- Terminal for one building wire, 14 to 8 AWG, at 30 A. Three serve the phases of a switch unit and one serves its earth.
- Datum: the M5 bolt that holds it down, and the flat seat beneath.
- Phase seats are tinned copper, between moulded ribs 16.2 apart that rise 4.5 above the seat. The earth seat is bare steel, between pegs 16.2 apart and 0.7 high.
- The wire arrives parallel to the ribs, from the side away from the fuse. The fitter tightens it from the front with a hand tool, which tries to turn the terminal.
- The bolt's head is 9.5 across and 3.7 high, and must stay within reach from the front.
- Phases are 40 apart. Insulating barriers between them rise 21.5 above the seat.
- Dry indoor use.
- Needed: 8,000 a year.

Seen from the side, the lug is an L: a low tang for the bolt and a tall body for the wire. That outline is the same across its whole width, so it is extruded as a bar and sawn into 16 mm lengths. Only three holes remain to be drilled, one of them tapped. The 16 mm width fits between ribs or pegs with 0.2 of play, so they take the tightening torque.

Aluminium 6101-T6 is an extrusion alloy made for conductors. Tin plating keeps oxide from the contact faces, and suits copper wire.

The tang is 3.5 thick. Beside the bolt hole it has (16 - 5.5) x 3.5 = 37 mm², or 0.8 A/mm². The body starts 7.5 from the bolt's axis, which leaves 2.75 beside its head.

The wire's bore is 6.5. An M6 set screw comes down on it from the front. The body is 18 high, which gives that screw about 7 of thread, more than its own diameter, in soft metal. It also stays below the barriers.

The model, in FreeCAD:

```python
"""Lug."""

import FreeCAD as App
import Part
from FreeCAD import Vector

M5_HOLE = 5.5
LUG_W, LUG_L, LUG_H, LUG_TANG, LUG_BODY, LUG_BORE, LUG_BORE_Z = 16, 13, 18, 3.5, 14, 6.5, 7.5  # 14 to 8 AWG
LUG_SECTION = [(-LUG_L / 2, 0), (LUG_BODY + LUG_L / 2, 0), (LUG_BODY + LUG_L / 2, LUG_H), (LUG_BODY - LUG_L / 2, LUG_H), (LUG_BODY - LUG_L / 2, LUG_TANG), (-LUG_L / 2, LUG_TANG)]

points = [Vector(x, -LUG_W / 2, z) for x, z in LUG_SECTION]
lug = Part.Face(Part.makePolygon(points + points[:1])).extrude(Vector(0, LUG_W, 0))

hole = Part.makeCylinder(M5_HOLE / 2, LUG_TANG)
bore = Part.makeCylinder(LUG_BORE / 2, LUG_L, Vector(LUG_BODY - LUG_L / 2, 0, LUG_BORE_Z), Vector(1, 0, 0))
screw = Part.makeCylinder(6 / 2, LUG_H, Vector(LUG_BODY, 0, LUG_BORE_Z))  # M6
lug = lug.cut(hole).cut(bore).cut(screw)

result = lug.removeSplitter()
Part.show(result)
```
